- Steadies the free end of a press screw inside the hollow ram. With the ram in, the screw overhangs its nut by 403 mm.
- Datum: the shoulder where the 39 mm screw steps down to a 24.94 mm tip. A circlip closes the seat 18 mm ahead of it.
- Ram bore: 47 mm, steel as drawn, closed at the tool end.
- Motion: the screw turns at up to 1,800 rpm while the ram slides past at 300 mm/s over 400 mm.
- Load: only the screw's own sag and whip.
- The air in the ram must get past.
- Greasy, enclosed, out of reach for service. 300 a year.

This bush should normally run free and only catch the screw when it sags or whips. It is 46.6 mm outside, 0.2 mm a side less than the ram's bore, which is not machined. If it does touch, it rubs at π x 0.0466 m x 30 /s = 4.4 m/s, so it is phosphor bronze against the steel.

The moving ram shifts 1,735 mm² x 300 mm/s = 0.52 litres of air a second past the bush. Four 3 mm holes on a 40 mm circle help the gap. The screw's shoulder covers part of each; about 50 mm² stays open in all, and the air moves at some 10 m/s.

The bore is 25 mm and the length 18 mm, to fill the seat between shoulder and circlip. It is turned from bar, with the vents drilled in a jig.

The model, in CadQuery:

```python
"""Tip bush. Its axis is y, with y = 0 at the front end, against the circlip; the screw's shoulder, the datum, is at y = 18."""

import cadquery as cq

EDGE = 0.5  # chamfer on turned edges

RAM_BORE_D = 47
TIP_D = 25
TIP_BUSH_L = 18
TIP_BUSH_VENT_D = 3  # air passes here

bush = (
    cq.Workplane("XZ")
    .circle((RAM_BORE_D - 0.4) / 2)
    .circle(TIP_D / 2)
    .extrude(-TIP_BUSH_L)
    .edges("%CIRCLE")
    .chamfer(EDGE)
    .faces("<Y")
    .workplane(origin=(0, 0, 0))
    .polarArray(40 / 2, 45, 360, 4)
    .hole(TIP_BUSH_VENT_D)
)

result = bush
```
